Turning a knob on a vacuum pump moves this shaft in or out, and so sets the spring of a bleed valve. Positions are at rest, from the valve housing's shoulder, outward positive.

- Housing: M8 thread from 14 to 24; inside that, a 14 mm bore whose end at 14 must stop the shaft after 2.5 mm outward. Inward travel is 5 mm.
- Clockwise must draw the shaft outward.
- Knob: brass insert, 5.9 mm bore, 16 mm long, pressed on with its foot at 29. It must not slip.
- Poppet: 6 mm bore, slides on the shaft between −12 and −28.5 and must seal on it.
- Spring: its inner end sits on a 1.6 mm M6 washer at −33.5, held by a DIN 6799 clip of size 4. Force up to 15 N, with the poppet fully lifted.
- The pump's end plate is at −58.7.
- Dry air, no lubricant.
- Quantity: 4,000 a year.

One shaft must be a screw, a slide and a spring anchor, so it is turned from 303 stainless bar, which cuts freely and needs no plating on the sliding stem. It is 81 mm long, slender enough for the stem to run on a centre.

The thread is M8 left-hand, because clockwise has to move the shaft outward. A 10 × 2 mm collar at the thread's inner end, with its face at 11.5, meets the housing after 2.5 mm. The stem is 5.96 mm, which leaves 0.04 mm in the poppet's bore: free to slide, with little leakage.

The clip groove is 4 mm across and 0.8 mm wide, just behind the washer. It is the weakest section: 15 N on 12.6 mm² is 1.2 MPa. The stem runs 3 mm past the clip's seat, and fully in it ends at −43, well clear of the end plate. The outer 14 mm is knurled to bite into the knob's insert.

The model, in FreeCAD:

```python
"""Spindle."""

import FreeCAD as App
import Part
from FreeCAD import Vector

M8 = (8, 1.25, 6.8)
REG_L = 24
REG_THREAD = 12
REG_ROOM = 14
TURNS_IN = 4
TURNS_OUT = 2
COLLAR_D = 10
COLLAR_T = 2
STEM_D = 5.96
KNURL_L = 14
POPPET_T = 3
REG_SPRING = dict(wire=1.1, outer=12, active_coils=7, free_length=24, fitted_length=18.5)  # opens at 60 to 900 mbar of vacuum, 620 as it stands
COLLAR_Z, KNOB_SEAT = REG_ROOM - TURNS_OUT * M8[1], REG_L + TURNS_IN * M8[1]
SPRING_Z = -REG_THREAD - POPPET_T - REG_SPRING["fitted_length"]
CLIP_Z, CLIP_GROOVE, CLIP_W = SPRING_Z - 1.6, 4, 0.8  # DIN 6799 groove, behind an ISO 7089 washer
STEM_END = CLIP_Z - 3


def turned(*profile):
    """A solid of revolution about z, from (radius, z) corners."""
    points = [Vector(x, 0, z) for x, z in profile]
    face = Part.Face(Part.makePolygon(points + points[:1]))
    return face.revolve(Vector(0, 0, 0), Vector(0, 0, 1), 360)


def ring(bore, outside, height):
    return turned((bore / 2, 0), (outside / 2, 0), (outside / 2, height), (bore / 2, height))


def stud(thread, length):
    """A turned male thread below z = 0, with its relief and lead."""
    r, pitch = thread[0] / 2, thread[1]
    root = r - 0.7 * pitch
    return turned((0, 0), (0, -length), (root, -length), (r, 0.7 * pitch - length), (r, -relief(thread)), (root, -relief(thread)), (root, 0))


def relief(thread):
    return 3 if thread[1] > 1.3 else 2


r = STEM_D / 2
spindle = turned((0, STEM_END), (r - 0.5, STEM_END), (r, STEM_END + 0.5), (r, KNOB_SEAT + KNURL_L - 0.5), (r - 0.5, KNOB_SEAT + KNURL_L), (0, KNOB_SEAT + KNURL_L))
collar = Part.makeCylinder(COLLAR_D / 2, COLLAR_T, Vector(0, 0, COLLAR_Z - COLLAR_T))
thread = stud(M8, KNOB_SEAT - COLLAR_Z)
thread.rotate(Vector(0, 0, 0), Vector(1, 0, 0), 180)
thread.translate(Vector(0, 0, COLLAR_Z))
spindle = spindle.multiFuse([collar, thread]).removeSplitter()
groove = ring(CLIP_GROOVE, COLLAR_D, CLIP_W)
groove.translate(Vector(0, 0, CLIP_Z - CLIP_W))
spindle = spindle.cut(groove)

result = spindle
Part.show(result)
```
